This part joins a gearmotor to the overhung track sprocket of a small robot. Distances run outward from the hull's outer face, along the shaft.
- Motor: boss ends at 0.5 mm; 4 mm shaft ends at 13 mm, with a flat 1.5 mm from its centre starting at 2 mm.
- Inner sprocket disc: from 18.5 to 20.5 mm. It must be driven positively and slide on from outside.
- Outer sprocket disc: inner face at 38.5 mm, held by an M4 screw on the axis.
- Torque: 0.3 N m rated, 0.9 N m stalled, in both directions. The track then pulls sideways with up to 47 N at 29.5 mm.
- It must come off the shaft for repair.
- Indoor use; 2,000 a year.

Everything here is round about one axis except a flat and a cross hole, so it is turned from 6061-T6 bar, with those two machined afterwards.

An 11 mm collar takes the motor shaft in a 4 mm bore. An M3 set screw bears on the shaft's flat and can be undone for repair. At stall its tip, 1 mm off the axis at its edge, sees 0.9 / 0.001 = 900 N. The collar is thick enough to give the 4 mm screw 3.5 mm of thread.

Beyond the collar a 7.9 mm shank carries a flat 3 mm from centre, which drives the inner disc. The flat runs to the outer end, so the disc slides straight on. The end face seats the outer disc and has 9 mm of M4 thread.

The shaft bore and the M4 hole both stop short of the step between collar and shank, which leaves that section solid against the track's sideways pull.

The part in CadQuery (millimetres):

```python
"""Coupling. Grips the motor's 4 mm D shaft with a set screw and carries a sprocket.

z runs outward from the coupling's inner end, which lies 1 mm outside the hull's outer face.
"""

import math
import cadquery as cq

SHEET = 2
PITCH = {2: 0.4, 2.5: 0.45, 3: 0.5, 4: 0.7}
TRACK_X = 65
WHEEL_GAP = 18
WHEEL_X = TRACK_X - WHEEL_GAP / 2 - SHEET
HULL_X = 35.5
SHAFT_D = 4
COUPLING_X = HULL_X + 1
COUPLING_L = WHEEL_X + SHEET + WHEEL_GAP - COUPLING_X
COLLAR_D, COLLAR_L = 11, WHEEL_X - COUPLING_X - 0.3
SHANK_D, SHANK_FLAT = 7.9, 3
COUPLING_BORE_L, COUPLING_TAP_L, SET_SCREW_Z = 13.5, 9, 6


def turned(points):
    """A round piece from half its section, as radius and height."""
    return cq.Workplane("XZ").polyline(points).close().revolve(360, (0, 0, 0), (0, 1, 0))


def drill_point(diameter):
    return diameter / 2 / math.tan(math.radians(59))


r, shank, bore, core = COLLAR_D / 2, SHANK_D / 2, SHAFT_D / 2, 4 - PITCH[4]
tapped = COUPLING_L - COUPLING_TAP_L
coupling = turned([
    (bore + 0.3, 0), (r - 0.4, 0), (r, 0.4), (r, COLLAR_L - 0.4), (r - 0.4, COLLAR_L),
    (shank, COLLAR_L), (shank, COUPLING_L - 0.4), (shank - 0.4, COUPLING_L),
    (2, COUPLING_L), (2, tapped), (core / 2, tapped), (core / 2, tapped - 2),
    (0, tapped - 2 - drill_point(core)), (0, COUPLING_BORE_L + 0.6 + drill_point(3.8)),
    (1.9, COUPLING_BORE_L + 0.6), (1.9, COUPLING_BORE_L), (bore, COUPLING_BORE_L), (bore, 0.3),
])
flat = (
    cq.Workplane("XY", origin=(SHANK_FLAT, 0, COLLAR_L))
    .box(SHANK_D, SHANK_D, COUPLING_L, centered=(False, True, False))
)
set_screw = cq.Workplane("YZ").center(0, SET_SCREW_Z).circle(3 / 2).extrude(COLLAR_D)

result = coupling.cut(flat).cut(set_screw)
```
